- Seals nine wires into the back of a plug; datum is the insert face it presses on, key on +X.
- Wires: size 4 (-0.8, 0), insulation 7.1 to 7.4 mm; size 8 (7.9, ±8.7), 4.8 to 6.1 mm; size 12 (12, 0), (-1, ±10.8), (-8.7, ±7.7), (-12, 0), 3.4 to 4.3 mm.
- Pins pass through with collars of 9/6.7/4.5 mm. Crimp barrels of 8.3 and 6 mm end 4 mm behind the datum; size 12 barrels end ahead of it.
- Insert funnels: 10.8/8.3/6.3 mm at the datum, 1 mm deep, narrowing 0.6 mm per side.
- Split ring at 0 to 0.8 mm: 33.4 mm bore.
- Shell bore: 35.7 mm, from 1.1 to 5.5 mm.
- Holding ring: underside at 6.2 mm, 32.6 mm bore.
- 1 m of water; -55 to 125 °C; 50,000 a year.

Silicone stays soft at -55 °C and stretches enough for a 9 mm collar to pass a 5 mm lip. Each bore has two lips, of 5, 3.6 or 2.6 mm by size, so the thinnest insulation still stretches them by 0.8 mm or more.

Two beads, 37.8 mm across, seal in the shell with 2.1 mm of squeeze. Cold takes 0.8 mm of that and tolerances 0.45 mm. The 33 mm waist ahead of them clears the split ring. A shoulder at 6.6 mm stands 0.4 mm above the holding ring's underside, so the ring presses the front face onto the insert.

Short sleeves fill the insert's funnels, which lines up the bores and parts the cavities. Blind cores even out the rubber. It is pressed in a hot mould that parts at the shoulder, away from the sealing beads, and the lips and beads strip out of the steel.

The part in CadQuery (millimetres):

```python
"""Grommet."""

import cadquery as cq
from math import radians, tan

DRAFT = 1
SLOPE = tan(radians(DRAFT))
CONTACTS = {
    4: dict(pin=5.72, reach=13, collar=9, barrel=8.3, length=18, bore=5.8, depth=13, peep=1.5),
    8: dict(pin=3.61, reach=13, collar=6.7, barrel=6, length=18, bore=4.3, depth=12, peep=1.5),
    12: dict(pin=2.39, reach=12, collar=4.5, barrel=3.8, length=10, bore=2.5, depth=7, peep=1),
}
COLLAR_H = 1.5
LATCHES = {
    4: dict(passage=9.6, pocket=12.2, fingers=8, t=1.2),
    8: dict(passage=7.1, pocket=9.2, fingers=6, t=0.95),
    12: dict(passage=5.1, pocket=7.2, fingers=4, t=0.95),
}
CAVITIES = {
    4: [(-0.8, 0)],
    8: [(7.9, 8.7), (7.9, -8.7)],
    12: [(12, 0), (-1, 10.8), (-8.7, 7.7), (-12, 0), (-8.7, -7.7), (-1, -10.8)],
}
INSERT_Z = 13
STOP_T = 2
PLATE_T = 3.1
CONE_L = 9
END_PLAY = 0.4
FUNNEL_W = 0.6
FUNNEL_H = 1
WELD_H = 0.15
INSULATOR_H = STOP_T + COLLAR_H + END_PLAY + CONE_L - WELD_H
PLATE_Z = INSERT_Z + INSULATOR_H + WELD_H
GROMMET_Z = PLATE_Z + PLATE_T
CORE_D = 2.4
GROMMET_CORE_H = 7
GROMMET_CORES = [(6.9, 2.3), (2.1, 6.9), (-3.8, 6.9), (-7.8, 2.8)]
GROMMET_D, GROMMET_H, BOSS_H = 32.5, 10.8, 4.3
MOUTHS = {
    4: dict(boss=12, recess=8.5, depth=0.9, lip=5, land=0.8),
    8: dict(boss=8.8, recess=6.3, depth=0.9, lip=3.6, land=0.8),
    12: dict(boss=0, recess=5.5, depth=1.6, lip=2.6, land=0.5),
}
LIP_GAP, LIP_H, CHAMBER_PLAY, SLEEVE_H = 1.2, 0.5, 0.6, 0.8
WAIST_D, SHOULDER_D, SHOULDER_SQUEEZE = 33, 35, 0.4
BEAD_D, BEAD_ZS, BEAD_W, BEAD_FOOT = 37.8, (2, 4.2), 0.4, 1.8
GREEN_Z = 35.2
SHOULDER_Z = GREEN_Z - GROMMET_Z + SHOULDER_SQUEEZE


def turned(*points):
    """A solid of revolution about Z from (radius, height) points."""
    return cq.Workplane("XZ").polyline(points).close().revolve(360, (0, 0, 0), (0, 1, 0))


def placed(body, places):
    """Copies of a body at (x, y) places."""
    return cq.Workplane("XY").pushPoints(places).eachpoint(lambda loc: body.val().moved(loc))


def mirrored(places):
    return [(x, side * y) for x, y in places for side in (1, -1)]


def make_core(depth):
    return turned((0, 0), (CORE_D / 2, 0), (CORE_D / 2 - depth * SLOPE, depth), (0, depth))


def mouth_z(size):
    """Height of the floor of a recessed mouth in the grommet."""
    m = MOUTHS[size]
    return GROMMET_H + (BOSS_H if m["boss"] else 0) - m["depth"]


def make_wire_bore(size):
    """Chamber for the crimp barrel, two sealing lips and the recessed mouth."""
    m, z = MOUTHS[size], mouth_z(size)
    chamber, lip = (CONTACTS[size]["barrel"] + CHAMBER_PLAY) / 2, m["lip"] / 2
    land, recess, top = m["land"], m["recess"] / 2, z + m["depth"]
    inner = z - land - LIP_GAP
    return turned(
        (0, -SLEEVE_H), (chamber, -SLEEVE_H), (chamber, inner - land - (chamber - lip)), (lip, inner - land),
        (lip, inner), (lip + LIP_H, inner + LIP_H), (lip + LIP_H, z - land - LIP_H), (lip, z - land),
        (lip, z), (recess, z), (recess, top), (0, top))


waist = WAIST_D / 2
bead = [(waist, -BEAD_FOOT / 2), (BEAD_D / 2, -BEAD_W / 2), (BEAD_D / 2, BEAD_W / 2), (waist, BEAD_FOOT / 2)]
core = make_core(GROMMET_CORE_H)
grommet = turned(
    (0, 0), (waist, 0), *[(r, z + dz) for z in BEAD_ZS for r, dz in bead], (waist, SHOULDER_Z - 1),
    (SHOULDER_D / 2, SHOULDER_Z - 0.4), (SHOULDER_D / 2, SHOULDER_Z), (GROMMET_D / 2, SHOULDER_Z),
    (GROMMET_D / 2, GROMMET_H), (0, GROMMET_H))
grommet = grommet.cut(placed(core, mirrored(GROMMET_CORES)))
for size, places in CAVITIES.items():
    funnel, bore = LATCHES[size]["passage"] / 2 + FUNNEL_W, make_wire_bore(size)
    boss = MOUTHS[size]["boss"]
    if boss:
        bosses = (
            cq.Workplane("XY", origin=(0, 0, GROMMET_H))
            .pushPoints(places)
            .circle(boss / 2)
            .extrude(BOSS_H)
        )
        grommet = grommet.union(bosses)
    # A sleeve in each funnel lines the bores up and parts the cavities
    sleeve = turned(
        (0, -SLEEVE_H), (funnel - FUNNEL_W * SLEEVE_H / FUNNEL_H, -SLEEVE_H), (funnel, 0), (0, 0))
    grommet = grommet.union(placed(sleeve, places)).cut(placed(bore, places))

result = grommet
```
